Behind a locking plug's hard shell comes the part that the hand holds. Its thumb latch must stay free. x runs back from the plug's front edge; sections are width x height, in mm.

- Meets the shell's shoulder, 33 x 25, at x = 22. From there a rim, 26.5 x 21, runs to x = 32.5.
- In the middle of one broad side, a hard frame round the latch, up to 10.5 wide, reaches from the shoulder to x = 32.5, 12.5 from the centre.
- A firm core follows: 24 x 15 to x = 35, 16 x 12 at 42 to 46, 17 x 15 at 50, 11.5 x 11 at 56. Round pockets, 3.6 across: three at x = 35.5, two through the rim at x = 28.
- Then the 8 mm cable, which must not kink.
- Stay within 38 x 31 and end before x = 85.
- 100,000 a year, used in dry rooms.

The latch decides the front of this piece. The grip is TPE, moulded over shell and core, and the steel shuts on the hard frame, so no material reaches the tongue. The collar starts at 32.8 x 24.8 mm, a touch inside the shoulder, and leaves the frame 0.1 to 0.2 mm proud for a clean shut-off.

Five pegs of the same shot fill the pockets, two of them through the rim, and the body closes round the core's neck, in front of its swelling. A pull on it therefore meets hard edges, not just the bond.

The waist is 22.5 x 19.5 mm at x = 42.5, and the flare behind it 24 x 22 mm, which gives the fingers something to pull on while the thumb presses the latch.

A cone from 16 to 11 mm covers the cable from x = 58 to 76. Slots 1.8 mm wide, three on each narrow side, leave a 3.5 mm spine and make the cone more flexible, so that the cable bends gradually.

The part in CadQuery (millimetres):

```python
"""C20 grip."""

from math import radians, tan
import cadquery as cq

DRAFT = 0.6
EDGE_R = 0.8
SHROUD_H, SHROUD_R, SHROUD_L = 25, 4.5, 22
RIM_W = 26.5
RIM_H = 21
RIM_R = 3
TAB_W, TAB_X = 10.5, 32.5
FACE_Z = -SHROUD_H / 2
SEAT_X = 21.3
ROOF_Z = -8.2
CABLE_D = 8
JACKET_X = 46
CONE_X, CONE_D, GRIP_L, CONE_END_D = 58, 16, 76, 11
FUNNEL = (CONE_X, 16.6, 16.4, 7.8)
C20_COLLAR = [(SHROUD_L, 32.8, 24.8, SHROUD_R), (27, 32.2, 24.7, SHROUD_R), (32, 30, 24.6, SHROUD_R), (36, 26, 24.4, SHROUD_R)]
C20_WAIST = [C20_COLLAR[-1], (39, 23, 21, 4.5), (42.5, 22.5, 19.5, 4.5), (46, 23.2, 20.8, 4.5), (48, 23.8, 21.7, 4.5), (50, 24, 22, 4.5)]
C20_FLARE = [C20_WAIST[-1], (52.5, 23, 21.3, 5), (55, 20.5, 19.3, 6.5), FUNNEL]
RELIEF_X, RELIEF_PITCH, RELIEF_W, SPINE_W = 63, 4.6, 1.8, 3.5
INNER_NECK = [(42, 16, 12, 5), (46, 16, 12, 5)]
INNER_END = (56, 11.5, 11, 5)
C20_INNER = [(TAB_X, 24, 15, 4), (35, 24, 15, 4), *INNER_NECK, (50, 17, 15, 4.5), INNER_END]
KEY_D, KEY_X, RIM_KEY_X, RIM_KEY_Y = 3.6, 35.5, 28, 7.7
C20_KEYS = [(KEY_X, -7.7, 0, 1), (KEY_X, 6, 0, 1), (KEY_X, 0, -1, -1)]
RIM_KEYS = [(RIM_KEY_X, y, 1.8, 1) for y in (-RIM_KEY_Y, RIM_KEY_Y)]


def key_pins(keys):
    """Tapered pins along z, from the floors of the pockets outward."""
    return [
        cq.Solid.makeCone(KEY_D / 2, KEY_D / 2 + 0.25, SHROUD_H / 2 - side * z, cq.Vector(x, y, z), cq.Vector(0, 0, side))
        for x, y, z, side in keys
    ]


def lofted(rows, ruled=False):
    """A body through rows; its narrow sides lean in from the parting at z = 0."""
    sections = []
    for x, width, height, radius in rows:
        top = width / 2 - height / 2 * tan(radians(1))
        points = [
            (x, width / 2, 0),
            (x, top, height / 2),
            (x, -top, height / 2),
            (x, -width / 2, 0),
            (x, -top, -height / 2),
            (x, top, -height / 2),
        ]
        section = cq.Face.makeFromWires(cq.Wire.makePolygon([cq.Vector(*p) for p in points], close=True))
        corners = [v for v in section.Vertices() if abs(v.Z) > 1]
        sections.append(section.fillet2D(radius, corners).outerWire())
    return cq.Workplane(obj=cq.Solid.makeLoft(sections, ruled))


def shroud_rim():
    rim = cq.Sketch().rect(RIM_W, RIM_H).vertices().fillet(RIM_R)
    return cq.Workplane("YZ", origin=(SHROUD_L, 0, 0)).placeSketch(rim).extrude(TAB_X - SHROUD_L, taper=DRAFT)


def shroud_tab():
    """The frame round the latch, let into the grip."""
    bottom = FACE_Z - 1
    return (
        cq.Workplane("YZ", origin=(SEAT_X, 0, (bottom + ROOF_Z) / 2))
        .rect(TAB_W, ROOF_Z - bottom)
        .extrude(TAB_X - SEAT_X, taper=DRAFT)
    )


def jacket_end():
    return cq.Workplane("YZ", origin=(JACKET_X, 0, 0)).circle(CABLE_D / 2).extrude(GRIP_L + 8 - JACKET_X)


def c20_grip_outside():
    """Collar, finger waist, flare and a strain relief that is slotted down to the jacket on both sides of its spine."""
    cone = (
        cq.Workplane("XY")
        .polyline([(CONE_X, 0), (CONE_X, CONE_D / 2), (GRIP_L, CONE_END_D / 2), (GRIP_L, 0)])
        .close()
        .revolve(360, (0, 0, 0), (1, 0, 0))
        .faces(">X")
        .edges()
        .fillet(EDGE_R)
    )
    spine = (
        cq.Workplane("XY", origin=((CONE_X + GRIP_L) / 2, 0, 0))
        .rect(GRIP_L - CONE_X, SPINE_W)
        .extrude(CONE_D, both=True, taper=1)
    )
    slots = (
        cq.Workplane("XY")
        .pushPoints([(RELIEF_X + k * RELIEF_PITCH, 0) for k in range(3)])
        .rect(RELIEF_W, CONE_D + 2)
        .extrude(CONE_D, both=True, taper=-1)
        .cut(spine)
    )
    return lofted(C20_COLLAR).union(lofted(C20_WAIST)).union(lofted(C20_FLARE)).union(cone).cut(slots)


def c20_grip_inserts():
    pocket = shroud_rim().union(shroud_tab()).union(lofted(C20_INNER, ruled=True))
    for pin in key_pins(C20_KEYS + RIM_KEYS):
        pocket = pocket.cut(cq.Workplane(obj=pin))
    return [pocket, jacket_end()]


moulding = c20_grip_outside()
for insert in c20_grip_inserts():
    moulding = moulding.cut(insert)

result = moulding
```
